Design the fork that joins a mower's front castor wheel to its swivel stem.

Measure from the point on the ground under the swivel axis. The stem's 12 mm shoulder rests on the fork at 96 mm height. Its 8 mm threaded end passes through and takes a thin M8 nut. The wheel's axis is 42 mm up and 25 mm behind. The wheel is 84 mm across and 28 mm wide, and its bearings with their washers measure 33.6 mm. An 8 mm pin goes through them and clamps their inner rings between the two sides.

Nose down on a slope, one castor may carry 85 N, and it meets kerbs and roots. It works in wet grass. We have no welding. 8,000 a year.

With no welding, a single bent piece is the plain answer. At 8,000 a year a progressive die can pierce, trim and bend it from 3 mm mild steel. It is tumbled and zinc plated afterwards against wet grass.

The legs stand 34 mm apart inside, 0.4 mm more than the bearing stack, and the pin draws them in to clamp it. Outside, the fork measures 40 mm, and 39.6 mm once it is drawn in. A stock shoulder screw of 40 mm therefore won't do as the pin: its nut would stop on the shoulder and leave the stack 0.4 mm loose. The pin must be an M8 × 60 hex bolt with a lock nut. Its thread begins 38 mm under the head, inside the far leg, so the nut can pull the legs up tight. The 28 mm wheel then keeps 2.8 mm on each side.

The crown is 38 mm long and flat round the 8.2 mm stem hole. The load acts 25 mm behind the stem: 85 N × 25 mm = 2.1 N m. Even the flat strip beside the hole, 20 × 3 mm, would see only about 70 MPa alone, and the bent legs stiffen it.

The legs lean back and narrow toward rounded eyes at the pin. The bends have a 3 mm inside radius.

The model, in FreeCAD:

```python
"""Castor fork."""

import FreeCAD as App
import Part
from FreeCAD import Vector

WIDE = 400  # further than anything reaches to either side


def across(points, half=WIDE):
    """A side view through corners (x, z) or (x, z, radius), drawn through from side to side."""
    corners = [Vector(p[0], -half, p[1]) for p in points]
    solid = Part.Face(Part.makePolygon(corners + corners[:1])).extrude(Vector(0, 2 * half, 0))
    for p in points:
        if len(p) > 2:
            middle = Vector(p[0], 0, p[1])
            solid = solid.makeFillet(p[2], [e for e in solid.Edges if e.CenterOfMass.distanceToPoint(middle) < 0.01])
    return solid


def arch(width, top, radius):
    """A block along x from z = 20 up to top, with its two long upper edges rounded."""
    block = Part.makeBox(80, width, top - 20, Vector(-50, -width / 2, 20))
    edges = [e for e in block.Edges if e.BoundBox.ZMin > top - 0.01 and e.BoundBox.XLength > 1]
    return block.makeFillet(radius, edges)


CASTOR_R = 42
TRAIL = 25
FORK_T, FORK_W, FORK_Z, FORK_BEND, PIN_HOLE = 3, 40, 96, 3, 8.2
FORK_CROWN, FORK_EYE = (-22, 16), 11
FORK_KNEE = FORK_Z - FORK_T - FORK_BEND - 4
FORK_LEG = (
    (FORK_CROWN[0], FORK_KNEE, 6),
    (-TRAIL - FORK_EYE - 2, CASTOR_R - FORK_EYE, 9),
    (-TRAIL + FORK_EYE - 3, CASTOR_R - FORK_EYE, 9),
    (FORK_CROWN[1], FORK_KNEE, 6),
)

# bent strip, open at the bottom
fork = arch(FORK_W, FORK_Z, FORK_BEND + FORK_T).cut(arch(FORK_W - 2 * FORK_T, FORK_Z - FORK_T, FORK_BEND))

# side profile
fork = fork.common(across(((FORK_CROWN[0], FORK_Z + 1), *FORK_LEG, (FORK_CROWN[1], FORK_Z + 1))))

# swivel pin and axle holes
fork = fork.cut(Part.makeCylinder(PIN_HOLE / 2, 6, Vector(0, 0, FORK_Z - 5)))
fork = fork.cut(Part.makeCylinder(PIN_HOLE / 2, 60, Vector(-TRAIL, -30, CASTOR_R), Vector(0, 1, 0)))

result = fork
Part.show(result)
```
